This cover closes the front of a 10 mm bore air cylinder, carries it in its bracket, and guides and seals a 3.96 mm rod; 20,000 are needed a year. From the mounting face, an M8×1 nose goes forward through 2 to 3 mm of plate into a 4 mm nut tightened to 6 N m, while 13 mm behind the face begins a tube of 10 mm bore and 11 mm outside, its last 1.1 mm rolled in by 0.3 mm. The piston's 1 mm thick buffer lands 17.8 mm behind the face with up to 320 N, a 6.2 mm hub standing 0.7 mm beyond it; an M5 side port takes fittings that enter 3.5 mm and seal on a flat, the O-rings are 3.8 × 1 and 8 × 1, and the cover may be 16 mm across.

The rod's guide, the nose and the tube's seat must share one axis, so I turn them in one chucking from 12 mm hexagon bar. The hexagon holds a spanner against the nut and gives the port its flat.

The material is 6061-T6. The rod runs directly in a 4.03 mm bore that hard anodising closes to 4 H8. A bush would thin the nose: as it is, 6 N m pulls with about 3,750 N on 23.3 mm², or 161 MPa before twist.

The rod's O-ring sits in a 5.6 mm groove behind the guide, squeezed 18%. The port follows 1.5 mm behind that groove and opens into a 4.6 mm airway. Its full thread is 3.4 mm deep plus a 0.8 mm lead, so a 3.5 mm stud stops 0.52 mm short of the rod.

The spigot carries the rolling groove and the 8 × 1 gasket. Its recess is 1.8 mm deep, more than the hub's 1.7 mm with the buffer crushed flat.

CAD program (CadQuery, mm):

```python
"""Front cover. Origin on the mounting shoulder; the nose points to -Z."""

from math import cos, radians, tan
import cadquery as cq

BORE = 10
OVERTRAVEL = 0.4  # covers the scatter of bumpers, spigots, piston and tube, so that no stroke is short
HEX_AF = 12
HEX_CORNERS = HEX_AF / cos(radians(30))
HEX_FACE_D = 11.6
HEX_CHAMFER_ANGLE = 30
HEX_CHAMFER = (HEX_CORNERS - HEX_FACE_D) / 2 * tan(radians(HEX_CHAMFER_ANGLE))
SPIGOT_D = BORE - 0.04  # slip fit in the tube
SPIGOT_L = 5 - OVERTRAVEL / 2
SPIGOT_LEAD_D, SPIGOT_LEAD_L = 9.5, 0.5
GASKET_ROOT_D = 8.4  # stretches it a little, so that it lies centred, and squeezes it by a fifth
GASKET_AT, GASKET_GROOVE = 2.8, 1.5  # its middle, from the hexagon
RECESS_D, RECESS_L = 6.6, 1.8  # deeper than the piston's hub is long, so that only the bumper lands
LEAD = 0.3  # lead-in of bores
EDGE = 0.1  # broken edge that rubber passes
DRILL_ANGLE = 140
PORT_D, PORT_PITCH = 5, 0.8
PORT_DRILL = PORT_D - PORT_PITCH
PORT_SINK_D = 5.3
PORT_RUN_OUT = 3 * PORT_PITCH  # drilled beyond the thread
FRONT_L = 13
FRONT_PORT_AT = 8
FRONT_FULL_THREAD_L = 3.4  # takes the stud past the start of its chamfer; a longer one binds just short of the rod
FRONT_TAP_LEAD = PORT_PITCH  # of a short-lead bottoming tap, whose last turn is not of full depth
FRONT_THREAD_L = FRONT_FULL_THREAD_L + FRONT_TAP_LEAD
NOSE_D = 8
NOSE_L = 8
NOSE_CHAMFER = 0.65
GUIDE_D = 4.03  # the rod's bearing: reamed, closed to 4 H8 by the hard anodising, and greased
GLAND_D, GLAND_AT, GLAND_L = 5.6, 2.6, 1.4  # groove of the rod's O-ring, which it squeezes by 18%
AIRWAY_D = 4.6  # air runs between this bore and the rod; its end backs the seal past the middle of the cord
CRIMP_DEPTH, CRIMP_LAND, CRIMP_RAMP = 0.3, 0.8, 0.3
CRIMP_L = CRIMP_LAND + CRIMP_RAMP
CRIMP_ROOT_D = BORE - 2 * CRIMP_DEPTH


def turned(*corners, plane="XZ", origin=(0, 0, 0)):
    """Solid revolved about the plane's vertical axis, from corners given as (diameter, height)."""
    return (
        cq.Workplane(plane, origin=origin)
        .polyline([(d / 2, z) for d, z in corners])
        .close()
        .revolve(360, (0, 0, 0), (0, 1, 0))
    )


def groove(root_d, rim_d, middle, width):
    """An outside groove with both rims broken."""
    side = [(root_d, width / 2), (rim_d - 2 * EDGE, width / 2), (rim_d + 2 * EDGE, width / 2 + 2 * EDGE)]
    return turned(*[(d, middle - z) for d, z in side], *[(d, middle + z) for d, z in reversed(side)])


def drill_point(d):
    """Height of a drill's cone."""
    return d / 2 / tan(radians(DRILL_ANGLE / 2))


def cover_body(length, port_at, thread_l, hole_d):
    """The hexagon from z = 0, the spigot beyond it, and the port toward +Y."""
    end = length + SPIGOT_L
    cover = cq.Workplane("XY").polygon(6, HEX_CORNERS).extrude(length)
    # Corners chamfered at both ends
    past_d = 2 * HEX_CORNERS - HEX_FACE_D
    for z, inward in ((0, 1), (length, -1)):
        cover = cover.cut(turned((HEX_FACE_D, z), (past_d, z), (past_d, z + inward * 2 * HEX_CHAMFER)))
    # Spigot with its crimp groove and lead-in
    cover = cover.union(turned(
        (0, length), (CRIMP_ROOT_D, length), (CRIMP_ROOT_D, length + CRIMP_LAND), (SPIGOT_D, length + CRIMP_L),
        (SPIGOT_D, end - SPIGOT_LEAD_L), (SPIGOT_LEAD_D, end), (0, end)))
    # Gasket groove
    cover = cover.cut(groove(GASKET_ROOT_D, SPIGOT_D, length + GASKET_AT, GASKET_GROOVE))
    # Hub recess, with the lead-in of the central hole
    floor = end - RECESS_L
    cover = cover.cut(turned(
        (0, end), (RECESS_D + 2 * EDGE, end), (RECESS_D, end - EDGE), (RECESS_D, floor), (hole_d + 2 * LEAD, floor),
        (hole_d, floor - 2 * LEAD), (0, floor - 2 * LEAD)))
    # Port
    depth = thread_l + PORT_RUN_OUT
    return cover.cut(turned(
        (0, 0), (PORT_SINK_D, 0), (PORT_D, -(PORT_SINK_D - PORT_D) / 2), (PORT_D, -thread_l), (PORT_DRILL, -thread_l),
        (PORT_DRILL, -depth), (0, -depth - drill_point(PORT_DRILL)),
        plane="XY", origin=(0, HEX_AF / 2, port_at)))


tip, gland_end = -NOSE_L, GLAND_AT + GLAND_L
cover = cover_body(FRONT_L, FRONT_PORT_AT, FRONT_THREAD_L, AIRWAY_D)
# Mounting nose
nose = cq.Workplane("XY").circle(NOSE_D / 2).extrude(tip).faces("<Z").edges().chamfer(NOSE_CHAMFER)
cover = cover.union(nose)
# Guide and airway
cover = cover.cut(turned(
    (0, tip), (GUIDE_D + 2 * LEAD, tip), (GUIDE_D, tip + LEAD), (GUIDE_D, GLAND_AT), (AIRWAY_D, GLAND_AT),
    (AIRWAY_D, FRONT_L + SPIGOT_L), (0, FRONT_L + SPIGOT_L)))
# Groove of the rod seal, both rims broken
cover = cover.cut(turned(
    (GUIDE_D, GLAND_AT - EDGE), (GUIDE_D + 2 * EDGE, GLAND_AT), (GLAND_D, GLAND_AT), (GLAND_D, gland_end),
    (AIRWAY_D + 2 * EDGE, gland_end), (AIRWAY_D, gland_end + EDGE), (GUIDE_D, gland_end + EDGE)))

result = cover
```
